- Carries one rubber damper of a drone's nose camera mount, beside the bracket arm that supports it.
- Datum: the damper's axis, x toward the arm, y rearward.
- Damper: hollow ball, 13 mm across, that buttons into a 7 mm hole in 2 mm sheet.
- Arm: flat top from x 9.5 to 20.5 and y -7 to 14, with M3 threads at x 15, y -1.5 and 9.
- Load: 8 N down on the damper in a hard landing, plus constant vibration.
- A left and a right one are needed, preferably from one drawing.
- Rain and sun. 400 a year.

This is a short shelf, so a flat laser-cut plate does it. The damper's groove sets the thickness at 2 mm. With no bends or countersinks, the same piece turned over serves the other side.

The plate covers the 21 x 11 mm top of the arm, where two screws stop it from turning. It then narrows toward the damper, with 3.5 mm of metal left round the 7 mm hole at the front and the free side.

The 8 N load acts 9.5 mm from the arm's edge, where the plate is 21 mm wide. That is about 5 MPa, so 6061 is ample. The edges are deburred so they don't cut the rubber, and the plate is anodised against weather.

CAD program (CadQuery, mm):

```python
"""Damper seat. The origin is the damper's axis; the bracket arm lies at +x."""

import cadquery as cq

CLEAR = {2.5: 2.9, 3: 3.4, 4: 4.5}  # clearance holes
SADDLE_X = 62
SADDLE_T = 11
SHEET_T = 2
NOSE_Y = -215
NOSE_L = 21
SEAT_SCREWS_Y = (-209.5, -199)
DAMPER_D = 13
DAMPER_NECK_D = 7
FRONT_DAMPERS = ((47, -208), (47, -108))


def outline(*points):
    """A sheet centred on the XY plane; the third number rounds that corner."""
    sheet = cq.Workplane("XY").polyline([p[:2] for p in points]).close().extrude(SHEET_T / 2, both=True)
    for x, y, r in points:
        sheet = sheet.edges(cq.selectors.NearestToPointSelector((x, y, 0))).fillet(r)
    return sheet


x, y = FRONT_DAMPERS[0]
reach, r = SADDLE_X + SADDLE_T / 2 - x, DAMPER_D / 2 + 0.5
seat = (
    outline(
        (-r, NOSE_Y - y, 6),
        (reach, NOSE_Y - y, 1),
        (reach, NOSE_Y + NOSE_L - y, 1),
        (reach - SADDLE_T, NOSE_Y + NOSE_L - y, 3),
        (-r, r - 1, 5),
    )
    .faces(">Z")
    .workplane(origin=(0, 0, 0))
    .pushPoints([(0, 0)])
    .hole(DAMPER_NECK_D)
    .pushPoints([(SADDLE_X - x, at - y) for at in SEAT_SCREWS_Y])
    .hole(CLEAR[3])
)

result = seat
```
